This link joins the shoulder and the elbow of a 150 kg robot. Datum: the shoulder axis at its joint face; x forward, z toward the elbow, y toward the drives.

- The elbow axis is at z = 1,075, and its joint face at y = −70.
- At each joint a reducer output 220 across bolts on: 110 pilot 6 long, twelve M16 on a 170 circle, and a 10 mm dowel at 85 toward +x. The screws enter from the side away from the drives.
- Balancer pin, 50 across and 60 deep, at (−214.5, −15) on y = 0: 32 kN.
- Stop pins, 45 across and 60 deep, at (214.5, 15) on y = 0 and at (0, 847) on y = −58: 125 kN, 80 mm out, in a crash.
- Peak joint torque: 12,000 N m.
- Two cable clamps with M6 screws 92 apart go on the outer face.
- 300 a year; dust and oil.

A hollow link that steps 70 mm sideways, with three pin sockets, suits a cored sand casting. Ductile iron gives the stiffness and survives a crash load. The skin has 2° of draft.

The arm is 424 wide at the shoulder, 228 at the waist and 272 at the elbow. The waist is 153 deep with walls of about 16. Taken as a box, 12,000 N m on 660,000 mm³ gives 18 MPa. In a crash, 125 kN on the elbow's stop pin, 228 from the axis, makes 28,500 N m and 43 MPa. Ductile iron bears that easily, so the walls follow stiffness and pouring.

The M16 screws go in through round wells in the outer face, 320 and 220 across, onto floors 40 thick. A 64 mm window from each well into the hollow carries the core and lets the sand out.

Each pin socket has a boss 90 across, and a set screw locks the balancer's pin. The pilots centre the joints. The dowels enter slots that point at the pilots, so they only clock the joint. Only joint faces, screw seats, sockets and holes are machined.

CAD program (FreeCAD, mm):

```python
"""Lower arm. The origin lies on the shoulder axis, 100 from the joint face toward the drives: the brief's y = 0 is y = -100 here."""

import FreeCAD as App
import Part
from FreeCAD import Vector
import math

X, Y, Z = Vector(1, 0, 0), Vector(0, 1, 0), Vector(0, 0, 1)


def polar(radius, angle):
    return radius * math.cos(math.radians(angle)), radius * math.sin(math.radians(angle))


def facing(way, x=0, y=0, z=0):
    """The plane through a point that looks along way."""
    across = Y if abs(way.x) > 0.5 else X
    return App.Placement(Vector(x, y, z), App.Rotation(across, way.cross(across), way, "ZXY"))


def offset(plane, distance):
    return plane * App.Placement(Vector(0, 0, distance), App.Rotation())


def placed(shape, plane):
    return shape.transformed(plane.toMatrix())


PITCH = {3: 0.5, 4: 0.7, 5: 0.8, 6: 1, 8: 1.25, 10: 1.5, 12: 1.75, 16: 2, 20: 2.5, 24: 3}
CLEARANCE = {3: 3.4, 4: 4.5, 5: 5.5, 6: 6.6, 8: 9, 10: 11, 12: 13.5, 16: 17.5, 20: 22, 24: 26}
TAP_DRILL = {3: 2.5, 4: 3.3, 5: 4.2, 6: 5, 8: 6.8, 10: 8.5, 12: 10.2, 16: 14, 20: 17.5, 24: 21}


def holes(plane, points, drill, depth):
    """Holes that enter a plane against its normal."""
    return [placed(Part.makeCylinder(drill / 2, depth + 4, Vector(x, y, -depth)), plane) for x, y in points]


def tapped(plane, points, thread, depth, through=False):
    drilled = depth if through else depth + 3 * PITCH[thread]
    return holes(plane, points, TAP_DRILL[thread], drilled) + holes(plane, points, thread, depth)


def plain(plane, points, thread, depth):
    return holes(plane, points, CLEARANCE[thread], depth)


def greased(plane, points, wall):
    """Fill and drain holes for DIN 906 M8 x 1 plugs."""
    return holes(plane, points, 7, wall) + holes(plane, points, 8, min(wall, 11))


def dowel_slot(plane, circle, size):
    """The slot that the dowel which clocks a ring of screws enters. It points at the pilot, so that the pilot alone centres the joint and the dowel only clocks it."""
    r = (size + DOWEL_PLAY) / 2
    x0, x1 = circle / 2 - DOWEL_STRETCH / 2, circle / 2 + DOWEL_STRETCH / 2
    wire = Part.Wire([
        Part.LineSegment(Vector(x0, -r, 0), Vector(x1, -r, 0)).toShape(),
        Part.Arc(Vector(x1, -r, 0), Vector(x1 + r, 0, 0), Vector(x1, r, 0)).toShape(),
        Part.LineSegment(Vector(x1, r, 0), Vector(x0, r, 0)).toShape(),
        Part.Arc(Vector(x0, r, 0), Vector(x0 - r, 0, 0), Vector(x0, -r, 0)).toShape(),
    ])
    return [placed(Part.Face(wire).extrude(Vector(0, 0, -size - 1)), plane)]


def zero_hole(way, x=0, y=0, z=0):
    """A 6 H7 gauge hole. Each joint has one in either link; a gauge with two pins enters both only at the axis's zero."""
    return holes(facing(way, x, y, z), [(0, 0)], 6, 8)


ARM_LENGTH = 1075
LEAD_IN = 1
DOWEL_PLAY, DOWEL_STRETCH = 0.02, 2  # a clocking dowel's room across its slot and along it
PILOT_LENGTH = 6
CARRIER, PILOT = 220, 110  # diameters of the reducer's carrier and of its pilot
SCREW_CIRCLE, SCREW_THREAD, DOWEL = 170, 16, 10  # the carrier's screws, and the dowel between two of them
CARRIER_SCREWS = [polar(SCREW_CIRCLE / 2, 15 + 360 * k / 12) for k in range(12)]
PIN_DEPTH, PIN_BOSS, STOP_BORE = 60, 90, 45
ARM_Y = -100  # the shoulder reducer's output face
LUG_ANGLE, LUG_RADIUS = 4, 215  # the arm's stop pin, and opposite it the balancer's pin
ARM_RADIUS, ARM_TOP_RADIUS, ARM_PARTING = 212, 136, -205
ARM_ROWS = [(s, -half, half, outer, inner, 6, ARM_PARTING) for s, half, outer, inner in (
    (-ARM_RADIUS, ARM_RADIUS, -246, -106), (40, 208, -246, -106), (120, 192, -248, -106), (210, 165, -253, -108), (330, 137, -263, -114), (470, 120, -277, -125),
    (620, 114, -292, -139), (780, 119, -307, -157), (930, 130, -317, -173), (1040, 135, -320, -176), (ARM_LENGTH + ARM_TOP_RADIUS, ARM_TOP_RADIUS, -320, -176))]
ARM_ROOM = [(s, -half, half, outer, inner, 4, (outer + inner) / 2) for s, half, outer, inner in (
    (100, 176, -226, -130), (200, 148, -233, -128), (330, 118, -245, -131), (470, 104, -261, -141), (620, 98, -276, -155), (780, 102, -290, -174), (890, 108, -296, -188), (990, 114, -298, -196))]
ELBOW_Y = -170  # the elbow reducer's output face
WELL_WALL, CORE_WINDOW = 18, (64, -184, -252)  # diameter and place at the shoulder and at the elbow
ARM_FLOOR = 40  # under the screw heads
WELLS = ((0, ARM_Y, 320), (ARM_LENGTH, ELBOW_Y, 220))  # height, joint face, diameter
ARM_HOLES = ((265, 120, -256), (905, 92, -314))  # height, across, face
ARM_CLAMPS = ((340, -272), (750, -311))  # height, face
ELBOW_STOP_RADIUS, ELBOW_STOP_Y = 228, -158  # the stop pin of axis 3


def outline(points):
    """A closed wire through points (x, y); a third number rounds that corner, or bevels it if negative."""
    bends = []
    for k, (x, y, *radius) in enumerate(points):
        corner = Vector(x, y, 0)
        if not radius:
            bends.append([corner])
            continue
        r = radius[0]
        before = (Vector(*points[k - 1][:2]) - corner).normalize()
        after = (Vector(*points[(k + 1) % len(points)][:2]) - corner).normalize()
        half = before.getAngle(after) / 2
        if r > 0:
            reach = r / math.tan(half)
            middle = corner + (before + after).normalize() * (r / math.sin(half) - r)
            bends.append([corner + before * reach, middle, corner + after * reach])
        else:
            bends.append([corner + before * -r, corner + after * -r])
    edges = []
    for last, bend in zip(bends[-1:] + bends, bends):
        edges.append(Part.LineSegment(last[-1], bend[0]).toShape())
        if len(bend) == 2:
            edges.append(Part.LineSegment(*bend).toShape())
        elif len(bend) == 3:
            edges.append(Part.Arc(*bend).toShape())
    return Part.Wire(edges)


def spin(points, plane):
    """Revolves points (radius, height) about the plane's normal."""
    solid = Part.Face(outline(points)).revolve(Vector(0, 0, 0), Y, 360)
    return placed(solid, plane * App.Placement(Vector(0, 0, 0), App.Rotation(X, 90)))


def rod(plane, diameter, start, end):
    return placed(Part.makeCylinder(diameter / 2, end - start, Vector(0, 0, start)), plane)


def boss(plane, diameter, height):
    """A cast boss with draft, whose top is the plane."""
    return placed(Part.makeCone(diameter / 2 + height / 25, diameter / 2, height, Vector(0, 0, -height)), plane)


def pad(plane, width, height, corner, depth, taper=2):
    """A cast pad with draft, whose top is the plane."""
    wires = []
    for z, grow in ((0, 0), (-depth, depth * math.tan(math.radians(taper)))):
        x, y, r = width / 2 + grow, height / 2 + grow, corner + grow
        wires.append(outline([(-x, -y, r), (x, -y, r), (x, y, r), (-x, y, r)]).translated(Vector(0, 0, z)))
    return placed(Part.makeLoft(wires, True, True), plane)


def seat(plane, diameter, depth):
    """A bored seat with a lead-in."""
    r = diameter / 2
    return spin([(0, 6), (r + LEAD_IN + 6, 6), (r, -LEAD_IN), (r, -depth), (0, -depth)], plane)


def spline(points, start, end):
    """The cubic spline through points at parameters 0, 1, 2 ..., with the given derivatives at its ends."""
    shares, slopes = [0], [start]
    for a, b in zip(points, points[2:]):
        shares.append(1 / (4 - shares[-1]))
        slopes.append(((b - a) * 3 - slopes[-1]) * shares[-1])
    slopes.append(end)
    for k in range(len(points) - 2, 0, -1):
        slopes[k] = slopes[k] - slopes[k + 1] * shares[k]
    poles = [points[0], points[0] + start * (1 / 3)]
    poles += [p * 2 - q + (u * 2 + v) * (1 / 3) for p, q, u, v in zip(points[1:], points[2:], slopes[1:], slopes[2:])]
    poles += [points[-1] - end * (1 / 3), points[-1]]
    curve = Part.BSplineCurve()
    curve.buildFromPolesMultsKnots(poles, [4] + [1] * (len(points) - 2) + [4], [float(k) for k in range(len(points))], False, 3)
    return curve.toShape()


def section(x, y0, y1, z0, z1, n, mid, slope):
    """A link's outline across its length, of fullness n; both halves lean in from mid by slope, the draft."""
    y, half, edges = (y0 + y1) / 2, (y1 - y0) / 2, []
    for high in (z1 - mid, z0 - mid):
        lean = min(slope * abs(high), 0.6 * half)
        fine = []
        for k in range(401):
            t = k * math.pi / 400
            r = abs(math.sin(t)) ** (2 / n) if 0 < k < 400 else 0
            across = (half - lean * r) * math.copysign(abs(math.cos(t)) ** (2 / n), math.cos(t))
            fine.append(Vector(y + across, mid + high * r, x))
        run = [0]
        for a, b in zip(fine, fine[1:]):
            run.append(run[-1] + (b - a).Length)
        step = run[-1] / 16
        points, i = [fine[0]], 0
        for k in range(1, 16):
            s = step * k
            while run[i + 1] <= s:
                i += 1
            points.append(fine[i] + (fine[i + 1] - fine[i]) * ((s - run[i]) / (run[i + 1] - run[i])))
        points.append(fine[-1])
        ways = [Vector(-lean, way * high, 0).normalize() * step for way in (1, -1)]
        edges.append(spline(points, *ways))
    return Part.Wire(edges)


def barrel(row, depth):
    """Rows that close a link's end round its joint's axis."""
    x, y0, y1, z0, z1, n, mid = row
    shares = [(f, 1 - (1 - f) ** 4 * 1.3) for f in (0.12, 0.2, 0.3, 0.4, 0.5, 0.6, 0.7, 0.8, 0.87, 0.93, 0.97, 0.99, 1)]
    return [(x + depth * (1 - math.sqrt(1 - f * f)), y0 * f, y1 * f, mid + (z0 - mid) * g, mid + (z1 - mid) * g, n, mid) for f, g in shares]


def even(rows):
    """Rows at even steps, on curves that pass through the given ones and never overshoot them."""
    steps = [math.hypot(b[0] - a[0], max(abs(v - u) for u, v in zip(a[1:5], b[1:5]))) for a, b in zip(rows, rows[1:])]
    rates = [[(v - u) / h for u, v in zip(a, b)] for a, b, h in zip(rows, rows[1:], steps)]
    slopes = [rates[0], *([2 * p * q / (p + q) if p * q > 0 else 0 for p, q in zip(a, b)] for a, b in zip(rates, rates[1:])), rates[-1]]
    out, count = [], min(max(round(sum(steps) / 35), 20), 48)
    for i in range(count):
        s, k = i * sum(steps) / (count - 1), 0
        while k < len(steps) - 1 and s > steps[k]:
            s, k = s - steps[k], k + 1
        t, h = s / steps[k], steps[k]
        out.append([(1 + 2 * t) * (1 - t) ** 2 * a + t * (1 - t) ** 2 * h * p + t * t * (3 - 2 * t) * b + t * t * (t - 1) * h * q for a, b, p, q in zip(rows[k], rows[k + 1], slopes[k], slopes[k + 1])])
    return out


def lofted(rows, ends=None, draft=2):
    """A smooth solid up the arm through rows (x, y0, y1, z0, z1, fullness, parting); ends are the radii of its two barrels."""
    if ends:
        rows = barrel(rows[0], ends[0]) + rows[1:-1] + barrel(rows[-1], -ends[1])[::-1]
    rows = even(rows)
    near = [(rows[max(k - 1, 0)], rows[min(k + 1, len(rows) - 1)]) for k in range(len(rows))]
    steep = [min(math.hypot(1, max(abs(b[1] - a[1]), abs(b[2] - a[2])) / (b[0] - a[0])), 4) for a, b in near]
    return Part.makeLoft([section(*r, math.tan(math.radians(draft)) * s) for r, s in zip(rows, steep)], True, False, False, 8)


def pin_thread(face):
    """The thread in the floor of a pin's socket."""
    return tapped(offset(face, -PIN_DEPTH), [(0, 0)], 12, 25)


CLAMP_SPAN = 92
ZERO_2 = (X - Z).normalize()
PIN_FACE = facing(Y, -polar(LUG_RADIUS, LUG_ANGLE)[0], ARM_Y, -polar(LUG_RADIUS, LUG_ANGLE)[1])
SHOULDER_STOP, ELBOW_STOP = facing(Y, -PIN_FACE.Base.x, ARM_Y, -PIN_FACE.Base.z), facing(Y, 0, ELBOW_STOP_Y, ARM_LENGTH - ELBOW_STOP_RADIUS)
PIN_BORE, PIN_LOCK = 50, (30, 10)  # a set screw in a groove locks the balancer's pin: depth, thread
ARM_SOCKETS = {"balancer pin": (PIN_FACE, PIN_BORE), "shoulder stop": (SHOULDER_STOP, STOP_BORE), "elbow stop": (ELBOW_STOP, STOP_BORE)}
JOINT_FACES = [facing(Y, 0, y, z) for z, y, _ in WELLS]
WELL_FLOORS = [facing(-Y, 0, y - ARM_FLOOR, z) for z, y, _ in WELLS]
CLAMP_FACES = [facing(-Y, 0, y, z) for z, y in ARM_CLAMPS]
ARM_DRILLINGS = {
    **{f"grease {k}": greased(offset(floor, -8), [(0, 0)], 16) for k, floor in enumerate(WELL_FLOORS)},
    **{f"carrier {k}": plain(floor, CARRIER_SCREWS, SCREW_THREAD, ARM_FLOOR) for k, floor in enumerate(WELL_FLOORS)},
    **{f"clamp {k}": tapped(face, [(CLAMP_SPAN / 2, 0), (-CLAMP_SPAN / 2, 0)], 6, 13) for k, face in enumerate(CLAMP_FACES)},
    **{f"fitting {k}": tapped(facing(-Y, 0, y, z), [(x, 0), (-x, 0)], 12, 16) for k, (z, x, y) in enumerate(ARM_HOLES)},
    **{f"dowel {k}": dowel_slot(face, SCREW_CIRCLE, DOWEL) for k, face in enumerate(JOINT_FACES)},
    "shoulder stop": pin_thread(SHOULDER_STOP),
    "elbow stop": pin_thread(ELBOW_STOP),
    "pin lock": tapped(facing(-X, *(PIN_FACE.Base - Vector(PIN_BOSS / 2 + 1, PIN_LOCK[0], 0))), [(0, 0)], PIN_LOCK[1], (PIN_BOSS - PIN_BORE) / 2 + 2, through=True),
    "zero 2": zero_hole(ZERO_2, *(Y * (ARM_PARTING + 10) + ZERO_2 * ARM_RADIUS)),
    "zero 3": zero_hole(-X, -ARM_TOP_RADIUS, ARM_PARTING - 10, ARM_LENGTH),
}


def arm_skin():
    return lofted(ARM_ROWS, (ARM_RADIUS, ARM_TOP_RADIUS))


def arm_room():
    room = lofted(ARM_ROOM)
    for z, _, diameter in WELLS:
        room = room.cut(rod(facing(-Y, z=z), diameter + 2 * WELL_WALL, 100, 330))
    for (z, _, diameter), y, along in zip(WELLS, CORE_WINDOW[1:], (Z, -Z)):
        room = room.fuse(rod(facing(along, y=y, z=z), CORE_WINDOW[0], diameter / 2 - 30, diameter / 2 + 50))
    room = room.removeSplitter()
    return room.cut(spin([(0, 0), (PIN_BOSS / 2, 0), (PIN_BOSS / 2, -PIN_DEPTH - 8, 12), (22, -PIN_DEPTH - 42, 8), (0, -PIN_DEPTH - 42)], ELBOW_STOP))


def well(diameter):
    """The section of a well in the arm's outer face, with the raised seat of the carrier's screws."""
    r = diameter / 2
    return [(0, -8), (66, -8), (68, 0), (100, 0), (101, -2), (r - 5, -2, -3), (r, 112), (r, 130), (0, 130)]


arm = arm_skin()
for face in JOINT_FACES:
    arm = arm.fuse(boss(face, CARRIER + 4, 26))
for face in (PIN_FACE, SHOULDER_STOP):
    arm = arm.fuse(boss(face, PIN_BOSS, ARM_Y - ARM_PARTING))
arm = arm.fuse(boss(ELBOW_STOP, PIN_BOSS, 18))
for face in CLAMP_FACES:
    arm = arm.fuse(pad(face, CLAMP_SPAN + 22, 30, 10, 16))
arm = arm.removeSplitter()

arm = arm.cut(arm_room())
for floor, (_, _, diameter) in zip(WELL_FLOORS, WELLS):
    arm = arm.cut(spin(well(diameter), floor))
for face in JOINT_FACES:
    arm = arm.cut(spin([(0, 6), (52, 6), (51, -16), (0, -16)], face))
for face, bore in ARM_SOCKETS.values():
    arm = arm.cut(seat(face, bore, PIN_DEPTH))
for face in JOINT_FACES:
    arm = arm.cut(seat(face, PILOT, PILOT_LENGTH + 1))
for group in ARM_DRILLINGS.values():
    for hole in group:
        arm = arm.cut(hole)

result = arm.removeSplitter()
Part.show(result)
```
